- This small valve body limits the pressure in a hydraulic gate ram. A spring holds it on a port until the oil lifts it.
- Port: a 3.5 mm hole, sharp edged, in the flat floor of a 7 mm bore. The floor is the datum.
- Oil leaves by a 3 mm hole in the bore's side, centred 2.5 mm above the floor.
- Spring: 4.8 mm outside, 3.0 mm inside, pressing with 3 to 43 N. It must stay centred on the poppet.
- The adjusting screw's end comes down to 4 mm above the floor. Its 5 mm bore holds the spring's upper part.
- Opening pressure up to 45 bar, flow 1 l/min, thin hydraulic oil.
- 40,000 a year.

A ball would seal the port, but it gives a spring of this size no flat seat and no guide. I use a cone with a rim and a stem, all in one piece.

The cone has 90° and runs from 1.5 to 5.5 mm, so it centres itself and dips 1 mm into the port. The 5.5 mm rim carries the whole end of the spring. It leaves a ring of 14.7 mm² in the 7 mm bore, twice the area of the outlet hole, so the rim doesn't throttle the flow.

The rim's back lies 2.2 mm above the floor. With the screw right in, 1.8 mm remain for lift. The stem is 2.8 mm thick, 0.1 mm a side inside the spring, and 6 mm long.

These are plain round steps, so the part is headed from C10C wire in two blows: the first extrudes the stem, the second coins the cone.

The model, in build123d:

```python
"""Bypass poppet. Z is 0 on the cone's tip, 1 mm below the floor round the port when the valve is shut."""

from build123d import *

LEAD = 0.5
POPPET_D, POPPET_TIP_D, POPPET_RIM, POPPET_STEM_D, POPPET_STEM_L = 5.5, 1.5, 1.2, 2.8, 6


def section(points):
    """Half section (radius, z) of a turned shape."""
    return Face(Wire.make_polygon([(r, 0, z) for r, z in points]))


def ring(inner, outer, z0, z1):
    """Half section of a ring, by its diameters."""
    return section([(inner / 2, z0), (outer / 2, z0), (outer / 2, z1), (inner / 2, z1)])


def turned(outside, inside=()):
    """Half section from the outer and inner contours (diameter, z), both with z rising."""
    inside = inside or [(0, outside[0][1]), (0, outside[-1][1])]
    return section([(d / 2, z) for d, z in [*outside, *inside[::-1]]])


def chamfered(d, z0, z1, c=LEAD):
    """Contour of a round with both ends broken; a negative c gives a bore's."""
    return [(d - 2 * c, z0), (d, z0 + abs(c)), (d, z1 - abs(c)), (d - 2 * c, z1)]


POPPET_CONE = (POPPET_D - POPPET_TIP_D) / 2
POPPET_BACK = POPPET_CONE + POPPET_RIM
POPPET = [(POPPET_TIP_D, 0), (POPPET_D, POPPET_CONE), (POPPET_D, POPPET_BACK), *chamfered(POPPET_STEM_D, POPPET_BACK, POPPET_BACK + POPPET_STEM_L)[1:]]
POPPET[3] = (POPPET_STEM_D, POPPET_BACK)


def lathe_work(contour, grooves=(), bore=0):
    """Revolves the contour into the part that is being built, and cuts its grooves."""
    revolve(turned(contour, [(bore, contour[0][1]), (bore, contour[-1][1])]), Axis.Z)
    for d, z, w in grooves:
        revolve(ring(d, d + 20, z, z + w), Axis.Z, mode=Mode.SUBTRACT)


with BuildPart() as p:
    lathe_work(POPPET)

result = p.part
```
